This housing closes the rear of a 60 mm square servo motor; z runs forward from its rear face. It holds a 26x8 mm bearing that slides at z 6.5 to 14.5, under 134 N radially and an 81 N spring 3.5 mm high; it centres in a 56.07 mm frame bore at z 19 and a 53 mm cover bore at z 0, with M3 tie screws at (16.1, 26.7) and each quarter turn, and cover screws at the mirrored points. Behind sits a 32.4 mm encoder ring with M2 screws on radius 18.2 at 90°, 215° and 325°; a 19x8 mm power socket enters from the front, its plug through the -y side at z 9 (M2 screws at x/z ±11.5/9 and ±8/15.5), an M3 earth screw stands at (13, -17) and M5 bolts on a 70 mm circle pass the corners; 100,000 a year, watertight. Once the stator and its socket are in, the room round the bearing's boss is filled with resin, with the window and the plug's screw holes masked.

So many bosses and rooms at 100,000 a year call for a die casting, in A380. The die opens along the shaft, and one slide forms the plug's window. That window is 18 x 7 mm, 0.5 mm smaller all round than the socket, which therefore can't be pulled out. The window and the two plug-screw holes at z 15.5 open into the socket's channel, and the resin round the socket closes them from inside. The wall is 2.6 mm thick at those two holes, which leaves their screws 2.5 mm of thread.

Paint goes on before machining, so fits, threads and joint faces come out bare. The bearing's bore is turned to 26 H6, in which the ring slides. A groove 2 mm wide in it takes an O-ring that centres the ring and keeps it from creeping. The web behind is 3 mm thick; the encoder's recess takes 1 mm, which leaves 2 mm under the spring.

Spigots of 56.04 and 52.97 mm centre the bracket in the frame and the cover on the bracket, each with 0.03 mm of play. The corners are hollowed to 5.5 mm radius for the M5 bolts. The earth screw gets its own boss, spot-faced to bare metal.

The part in CadQuery (millimetres):

```python
"""Rear bracket."""

import math
import cadquery as cq

SQUARE = 60
BRACKET_LEN = 19
BOLT_CIRCLE = 70
BOLT_XY = BOLT_CIRCLE / 2 * math.cos(math.radians(45))
HOLLOW_R = 5.5  # the corners are hollowed round the mounting bolts
EDGE_R = 1.3
SEAM = 0.25  # the broken edge at each joint
DRAFT, CORE_DRAFT, PIN_DRAFT = 1, 2, 3
STOCK = 0.4  # left on cast faces that are machined
CAST_FILLET = 0.7
SCREW_X, SCREW_Y = 16.1, 26.7  # tie and cover screws lie on opposite sides of each corner
TIE_SCREWS = [(-SCREW_X, -SCREW_Y), (SCREW_Y, -SCREW_X), (SCREW_X, SCREW_Y), (-SCREW_Y, SCREW_X)]
COVER_SCREWS = [(-x, y) for x, y in TIE_SCREWS]
M3_CLEAR = 3.4
PITCH = {2: 0.4, 3: 0.5, 5: 0.8}
M3_THREAD, M3_DRILLED = 7, 8.5
FRAME_BORE = 56
FRAME_GROWTH = 0.04  # both ends of the bore stand about 0.065 wider once the frame is shrunk on; the spigots are turned to suit, and keep 0.025 of play
REAR_SPIGOT_D, REAR_SPIGOT_BORE = FRAME_BORE + FRAME_GROWTH, 53.7
SPIGOT_LEN, LEAD_IN = 2.4, 0.3
REAR_OD = 26
REAR_W = 8
WEB_T, WEB_HOLE, REAR_BOSS_D, REAR_BOSS_TOP = 3, 13.5, 31.4, 15
WAVE_HIGH = 3.5
CREEP_GROOVE = 28.5
CREEP_SLOT = 2
COVER_BORE = 53
COVER_SPIGOT_D, COVER_SPIGOT_BORE, COVER_SPIGOT_LEN = COVER_BORE - 0.03, 49.6, 2.9
REGISTER_D, REGISTER_DEEP = 32.7, 1  # seats the encoder's board support
BOARD_SCREW_R = 18.2
BOARD_SCREW_ANGLES = (90, 215, 325)
BOARD_BOSS_D, BOARD_BOSS_TOP, BOARD_THREAD, BOARD_DRILLED = 5.4, 8, 5.6, 6.3
EARTH_AT, EARTH_BOSS_D, EARTH_BOSS_TOP, EARTH_FACE_D = (13, -17), 6.4, 5, 7  # the boss is spot-faced to bare metal
WINDOW_W, WINDOW_H, WINDOW_R, WINDOW_Z = 18, 7, 2, 9  # for the power plug; from the bracket's rear face
CHANNEL_W, CHANNEL_R, CHANNEL_FLOOR = 20.2, 28.6, 4.5  # the power socket slides down it, behind the window
PLUG_HOLES = [(-11.5, 9), (-8, 15.5), (8, 15.5), (11.5, 9)]  # M2 for the power plug; x and z
PLUG_THREAD, PLUG_DRILLED = 3.5, 4.2


def polar(r, angle):
    return (r * math.cos(math.radians(angle)), r * math.sin(math.radians(angle)))


def lean(length, angle):
    return length * math.tan(math.radians(angle))


def turned(corners):
    """A solid of revolution about z, from corners (r, z) or (r, z, radius)."""
    points = [c[:2] for c in corners]
    profile = cq.Sketch().polygon(points + points[:1])
    for r, z, radius in (c for c in corners if len(c) == 3):
        profile = profile.vertices(cq.selectors.NearestToPointSelector((r, z, 0))).fillet(radius).reset()
    return cq.Workplane("XZ").placeSketch(profile).revolve(360, (0, 0), (0, 1))


def mouth_of(d):
    """The diameter to which a tapped hole is chamfered."""
    return 1.12 * d


def tapped_hole(d, thread, drilled, flat=False):
    """A blind tapped hole that runs from z = 0 toward -z, with its chamfer and the drill's point."""
    core, mouth = (d - PITCH[d]) / 2, (mouth_of(d) - d) / 2
    point = 0 if flat else lean(core, 20)
    return turned([(0, 1), (d / 2 + mouth, 1), (d / 2 + mouth, 0), (d / 2, -mouth), (d / 2, -thread), (core, -thread), (core, -drilled), (0, -drilled - point)])


def housing_section(z, inset=0):
    """The bracket's outline at z: a square with hollowed corners, made smaller all round by inset."""
    side, edge, hollow = SQUARE / 2 - inset, EDGE_R - inset, HOLLOW_R + inset
    step = BOLT_XY - hollow
    section = cq.Workplane("XY", origin=(0, 0, z)).moveTo(side, edge - step)
    for cos, sin in [(1, 0), (0, 1), (-1, 0), (0, -1)]:
        corner = [(side, step - edge), (side - edge, step), (BOLT_XY, step), (step, BOLT_XY), (step, side - edge), (step - edge, side)]
        p = [(x * cos - y * sin, x * sin + y * cos) for x, y in corner]
        section = (
            section.lineTo(*p[0]).tangentArcPoint(p[1], relative=False)
            .lineTo(*p[2]).tangentArcPoint(p[3], relative=False)
            .lineTo(*p[4]).tangentArcPoint(p[5], relative=False)
        )
    return section.close().val()


def spigot_cut(face, way, d, length):
    """The stock that is turned off a joint face at z = face and off its spigot, which points along way."""
    return turned([(d / 2, face), (45, face), (45, face + way * (length + 1)), (d / 2 - LEAD_IN - 1, face + way * (length + 1)), (d / 2, face + way * (length - LEAD_IN))])


BOARD_SCREWS = [polar(BOARD_SCREW_R, angle) for angle in BOARD_SCREW_ANGLES]
BRACKET_PARTING = BRACKET_LEN - SEAM
CREEP_Z = WEB_T + WAVE_HIGH + REAR_W / 2


def bracket_side(z):
    """Half the width of the drafted bracket at z."""
    return SQUARE / 2 - lean(BRACKET_PARTING - z, DRAFT)


def bracket_room():
    """What the die's core forms: the room that is potted, the power socket's channel, and the bearing bore as cast."""
    top, wall, bore, hole = BRACKET_LEN + SPIGOT_LEN, REAR_SPIGOT_BORE / 2, REAR_OD / 2 - STOCK, WEB_HOLE / 2 - STOCK
    room = turned([(0, top), (wall, top), (wall - lean(top - WEB_T, CORE_DRAFT), WEB_T, 1.2), (REAR_BOSS_D / 2 + 0.4, WEB_T, 1),
                   (REAR_BOSS_D / 2, REAR_BOSS_TOP), (bore, REAR_BOSS_TOP), (bore - 0.4, WEB_T + STOCK, CAST_FILLET), (hole, WEB_T + STOCK),
                   (hole - 0.15, REGISTER_DEEP - STOCK), (0, REGISTER_DEEP - STOCK)])
    plan = (
        cq.Sketch()
        .circle(CHANNEL_R)
        .push([(0, -CHANNEL_R)])
        .rect(CHANNEL_W, 12, mode="i")
        .reset()
        .vertices()
        .fillet(0.8)
        .reset()
    )
    room = room.union(cq.Workplane("XY", origin=(0, 0, top)).placeSketch(plan).extrude(CHANNEL_FLOOR - top, taper=DRAFT))
    for angle in BOARD_SCREW_ANGLES:
        room = room.cut(
            cq.Workplane("XY", origin=(0, 0, BOARD_BOSS_TOP))
            .pushPoints([polar(BOARD_SCREW_R - 0.5, angle)])
            .slot2D(1 + BOARD_BOSS_D, BOARD_BOSS_D, angle)
            .extrude(WEB_T - BOARD_BOSS_TOP - 0.2, taper=-PIN_DRAFT)
        )
    (x1, y1), (x2, y2) = EARTH_AT, BOARD_SCREWS[2]
    return room.cut(
        cq.Workplane("XY", origin=(0, 0, EARTH_BOSS_TOP + STOCK))
        .pushPoints([((x1 + x2) / 2, (y1 + y2) / 2)])
        .slot2D(math.hypot(x2 - x1, y2 - y1) + EARTH_BOSS_D, EARTH_BOSS_D, math.degrees(math.atan2(y2 - y1, x2 - x1)))  # the earth pad runs into the nearest boss
        .extrude(WEB_T - EARTH_BOSS_TOP - STOCK - 0.2, taper=-PIN_DRAFT)
    )


def power_window():
    """What the die's slide forms: the window in front of the power socket."""
    plan = cq.Sketch().rect(WINDOW_W, WINDOW_H).vertices().fillet(WINDOW_R).reset()
    return cq.Workplane("XZ", origin=(0, -SQUARE / 2, WINDOW_Z)).placeSketch(plan).extrude(-4, taper=CORE_DRAFT)


def bracket_casting():
    front, spigot, bore = REAR_SPIGOT_D / 2 + STOCK, COVER_SPIGOT_D / 2 + STOCK, COVER_SPIGOT_BORE / 2 - STOCK
    top, rear_inset = BRACKET_LEN + SPIGOT_LEN, SQUARE / 2 - bracket_side(SEAM)
    sections = [
        housing_section(-STOCK, rear_inset + SEAM + STOCK),
        housing_section(SEAM, rear_inset),
        housing_section(BRACKET_PARTING),
        housing_section(BRACKET_LEN + STOCK, SEAM + STOCK),
    ]
    return (
        cq.Workplane(obj=cq.Solid.makeLoft(sections, True))
        .union(turned([(0, BRACKET_LEN + STOCK), (front, BRACKET_LEN + STOCK), (front - 0.1, top), (0, top)]))
        .union(turned([(0, -COVER_SPIGOT_LEN), (spigot - 0.1, -COVER_SPIGOT_LEN), (spigot, -STOCK), (0, -STOCK)]))
        .cut(turned([(0, -COVER_SPIGOT_LEN), (bore + 0.15, -COVER_SPIGOT_LEN), (bore, -STOCK, CAST_FILLET), (REGISTER_D / 2 - STOCK + 0.1, -STOCK),
                     (REGISTER_D / 2 - STOCK, REGISTER_DEEP - STOCK), (0, REGISTER_DEEP - STOCK)]))
        .cut(bracket_room())
    )


bore, groove, hole, register, land = REAR_OD / 2, CREEP_GROOVE / 2, WEB_HOLE / 2, REGISTER_D / 2, COVER_SPIGOT_BORE / 2
upper, lower = CREEP_Z + CREEP_SLOT / 2, CREEP_Z - CREEP_SLOT / 2
bracket = (
    bracket_casting()
    .cut(power_window())
    .cut(spigot_cut(BRACKET_LEN, 1, REAR_SPIGOT_D, SPIGOT_LEN))
    .cut(spigot_cut(0, -1, COVER_SPIGOT_D, COVER_SPIGOT_LEN))
    .cut(turned([(0, REAR_BOSS_TOP), (bore + 0.5, REAR_BOSS_TOP), (bore, REAR_BOSS_TOP - 0.5), (bore, upper), (groove, upper), (groove, lower), (bore, lower),
                 (bore, WEB_T), (hole, WEB_T), (hole, REGISTER_DEEP), (register, REGISTER_DEEP), (register, LEAD_IN), (register + LEAD_IN, 0),
                 (land, 0), (land, -COVER_SPIGOT_LEN), (0, -COVER_SPIGOT_LEN)]))  # bearing seat, 26 H6, register and land
)

m3_hole = tapped_hole(3, M3_THREAD, M3_DRILLED)
for x, y in TIE_SCREWS:
    bracket = bracket.cut(m3_hole.translate((x, y, BRACKET_LEN)))
for x, y in COVER_SCREWS:
    bracket = bracket.cut(m3_hole.rotate((0, 0, 0), (1, 0, 0), 180).translate((x, y, 0)))

earth = cq.Workplane("XY", origin=(*EARTH_AT, EARTH_BOSS_TOP))
bracket = bracket.cut(earth.circle(EARTH_FACE_D / 2).extrude(2 * STOCK))
earth = cq.Workplane("XY", origin=(*EARTH_AT, EARTH_BOSS_TOP))
bracket = bracket.cut(earth.circle(M3_CLEAR / 2).extrude(-EARTH_BOSS_TOP))

board_hole = tapped_hole(2, BOARD_THREAD, BOARD_DRILLED).rotate((0, 0, 0), (1, 0, 0), 180)
for x, y in BOARD_SCREWS:
    bracket = bracket.cut(board_hole.translate((x, y, 0)))

plug_hole = tapped_hole(2, PLUG_THREAD, PLUG_DRILLED, flat=True).rotate((0, 0, 0), (1, 0, 0), 90)
for x, z in PLUG_HOLES:
    bracket = bracket.cut(plug_hole.translate((x, -bracket_side(z), z)))

result = bracket
```
